- Insulates a live heater rod where it passes through a furnace's earthed steel back. This is the inner half of a clamped pair.
- Rod: 4 mm, threaded M4, at 230 V.
- Sheet: 1.5 mm thick, with a 10.5 mm hole.
- The outer half is a ceramic bush. Its spigot, 10 mm across and 6 mm long, comes through the sheet from outside.
- An M4 nut, 7 mm across flats, bears on this piece from inside; a second nut outside draws the pair together on the sheet.
- Room inside: a pocket in the lining, 18 mm across and 15 mm deep, which must hold the nut too.
- At least 6 mm of surface path from rod to sheet.
- About 160 °C, dry.
- 1,600 a year.

At 160 °C, squeezed by a nut and at mains voltage, plastic would creep. Steatite doesn't, and it can be pressed and fired in one simple shape: a round collar with all its steps along the axis.

It is 16 mm across and 9 mm high. With the 3.2 mm nut it fills 12.2 mm of the pocket's 15. The bore is 4.4 mm, loose on the rod to allow for shrinkage in firing.

A recess of 10.5 mm, 5 mm deep, takes the bush's spigot. Of that spigot 4.5 mm stands inside the sheet, so 0.5 mm stays free at its end. The pair therefore clamps the sheet, not each other.

The overlap also makes the insulation. From the bore, the path runs 2.8 mm across the spigot's end and 4.5 mm along its side: 7.3 mm. Under the nut 4 mm of solid ceramic remains.

The part in OpenSCAD (millimetres):

```openscad
// Lead collar.

$fn = 96;

ROD_D = 4;
BUSH_D = 10;
BUSH_L = 6;
BUSH_HEAD = 16;
COLLAR_H = 9;

eps = 0.01;

difference() {
    cylinder(d = BUSH_HEAD, h = COLLAR_H);

    translate([0, 0, -eps])
        cylinder(r = ROD_D / 2 + 0.2, h = COLLAR_H + 2 * eps);

    translate([0, 0, -eps])
        cylinder(d = BUSH_D + 0.5, h = BUSH_L - 1 + eps);
}
```
